- Job: half a turn of the shaft pushes a lever's tail outward and opens a catch; the next half turn lets it back.
- Shaft: 5 mm, with a flat on the side away from the tail when the catch is shut.
- Datum: the shaft's axis and the cam's inner end, x = 0.
- Tail: flat aluminium, from x = 0.5 to 10.5. Its face must move from 5 mm to 11 mm off the axis.
- At every second cam a slotted light switch stands at 90° to the tail, clockwise from it as seen from the cam's outer end. Its fork spans x = 9.8 to 21.8 and comes within 11.7 mm of the axis. The slot, 3.2 mm wide at x = 15.8, ends 19.2 mm from the axis. The beam must be cut only near the shut position.
- A jammed tail can push back with about 17 N.
- Runs dry, indoors. 1,600 a year.

Since the tail only has to move 6 mm and back, a round eccentric is enough: 16 mm in diameter, set 3 mm off the axis. Its face lies 8 - 3 = 5 mm out when shut and 8 + 3 = 11 mm when open. That is also 0.7 mm inside the switch's fork, so a larger throw would soon touch it.

Acetal slides on aluminium without grease. I mill eccentric, flag and bore in one set-up, so their angles agree.

The eccentric is 15 mm long and covers the tail's full width. Behind it stands a flag, 1.5 mm thick and 15.5 mm in radius, which runs in the middle of the switch's slot. It spans 60°. At 30° from shut the tail has moved only 3 × (1 - cos 30°) = 0.4 mm, so a cut beam means a shut catch.

The M3 set screw enters through the thick side, where 8.5 mm of plastic gives it a long thread.

The model, in CadQuery:

```python
"""Cam. The shaft's axis is z here, from the inner end at z = 0, so the brief's x is this z. The eccentric stands off toward +x, away from the shut tail, and the home flag points toward +y, at the switch."""

import math
import cadquery as cq

lead_in = 0.3
corner_r = 3.2  # inside corners left by the 6 mm cutter
nema11 = dict(size=28, length=28, holes=23, pilot=22, boss=2, shaft=5, m=2.5, deep=4)
cam_d = 16
cam_throw = 6
cam_l = 15
cam_screw_at = 12.6
cam_flag_r, cam_flag_angle, cam_flag_t = 15.5, 60, 1.5  # in the beam only while the catch is shut

rim_x = cam_flag_r * math.sin(math.radians(cam_flag_angle / 2))
rim_y = cam_flag_r * math.cos(math.radians(cam_flag_angle / 2))

# The home flag, with its inside corners against the eccentric rounded
flag = (
    cq.Workplane("XY", origin=(0, 0, cam_l))
    .lineTo(rim_x, rim_y)
    .threePointArc((0, cam_flag_r), (-rim_x, rim_y))
    .close()
    .extrude(cam_flag_t)
    .union(
        cq.Workplane("XY", origin=(cam_throw / 2, 0, cam_l))
        .circle(cam_d / 2)
        .extrude(cam_flag_t)
    )
    .edges("|Z")
    .edges(cq.selectors.BoxSelector((-cam_d, 1, 0), (cam_d, cam_d / 2, cam_l + 2 * cam_flag_t)))
    .fillet(corner_r)
)

eccentric = cq.Workplane("XY", origin=(cam_throw / 2, 0, 0)).circle(cam_d / 2).extrude(cam_l)

# The reamed shaft hole with a lead-in
bore = cq.Workplane("XY").circle(nema11["shaft"] / 2).extrude(cam_l + cam_flag_t)
cam = (
    flag.union(eccentric)
    .cut(bore)
    .faces("<Z")
    .edges(cq.selectors.RadiusNthSelector(0))
    .chamfer(lead_in)
)

# The screw hole, from the far side of the eccentric into the bore
screw_hole = (
    cq.Workplane("YZ", origin=(0, 0, cam_screw_at))
    .circle(3 / 2)
    .extrude((cam_d + cam_throw) / 2)
)

result = cam.cut(screw_hole)
```
